Two airless spray guns stand one above the other on a small turntable, which swings them toward window reveals. The turntable's face has a centring recess, 20 mm across and 4 mm deep, and four M4 threads on a 28 mm square. Each gun has a 16 mm through bore in a body 40 mm tall, and a screw at the back with a dog point 4 mm across and 3 mm long; the bores are centred 39.5 and 109.5 mm above the face. Both guns must point the same way after every cleaning. Allow a knock of 100 N at the upper gun, paint, and daily washing. 60 a year.

Everything here is round about one axis, so the part is turned in one piece from stainless 303, which cuts freely and stands the washing. A 19.96 mm pilot, 3 mm deep, centres it in the recess. A 50 mm flange, 6 mm thick, takes four M4 screws. The post is 15.96 mm, so the guns slide on with 0.04 mm of play, and it ends 135 mm up, 5.5 mm above the top gun.

Direction comes from two blind holes, 4.1 mm across and 3 mm deep, in line at the guns' heights. The dog points drop into them, so neither gun can turn or slide, and there is nothing to aim again after cleaning.

The knock bends the post at the flange with 100 N x 103.5 mm = 10.4 N m, about 26 MPa.

CAD program (FreeCAD, mm):

```python
"""Gun post."""

import FreeCAD as App
import Part
from FreeCAD import Vector

SIDES = (-1, 1)
UP = Vector(0, 0, 1)
FRONT = Vector(0, -1, 0)
THICK = 9.53
CLEARANCE = {3: 3.4, 4: 4.5, 5: 5.5, 6: 6.6, 8: 9, 10: 11, 12: 13.5, 16: 17.5, 20: 20.5, 22: 22.5}
BASE_TOP = 1100
BLOCK_HEIGHT = 30
SADDLE_BAR = {"type": "rect", "w": 66, "h": 55}
BOOM_HEIGHT = 60
BOOM_Z = BASE_TOP + BLOCK_HEIGHT + SADDLE_BAR["h"]
CARRIAGE_Z = BOOM_Z + BOOM_HEIGHT + BLOCK_HEIGHT
CARRIAGE_TOP = CARRIAGE_Z + THICK
SWIVEL_HEIGHT, GUN_POST, GUN_Z = 56, 16, (1380, 1450)
POST_HOLES = [(14 * i, 14 * j) for i in SIDES for j in SIDES]


def turned(profile):
    """Revolves a closed (radius, z) profile about Z."""
    points = [Vector(r, 0, z) for r, z in profile]
    face = Part.Face(Part.makePolygon(points + points[:1]))
    return face.revolve(Vector(0, 0, 0), UP, 360)


POST_Z, POST_FLANGE, POST_HEIGHT = CARRIAGE_TOP + SWIVEL_HEIGHT, 6, 135
DOG_HOLE = 4.1
DOG_DEPTH = 3
DOG_SPOTS = [App.Placement(Vector(0, -GUN_POST / 2, z - POST_Z), App.Rotation(UP, FRONT)) for z in GUN_Z]

post = GUN_POST / 2 - 0.02
piece = turned([(0, -3), (9.5, -3), (9.98, -2.5), (9.98, 0), (24.5, 0), (25, 0.5), (25, POST_FLANGE - 0.5), (24.5, POST_FLANGE), (post, POST_FLANGE), (post, POST_HEIGHT - 1), (post - 1, POST_HEIGHT), (0, POST_HEIGHT)])

for x, y in POST_HOLES:
    piece = piece.cut(Part.makeCylinder(CLEARANCE[4] / 2, POST_FLANGE, Vector(x, y, 0)))

dog = turned([(0, 0), (DOG_HOLE / 2, 0), (DOG_HOLE / 2, -DOG_DEPTH), (0, -DOG_DEPTH - 0.3 * DOG_HOLE)])
for spot in DOG_SPOTS:
    piece = piece.cut(dog.transformed(spot.toMatrix()))

result = piece
Part.show(result)
```
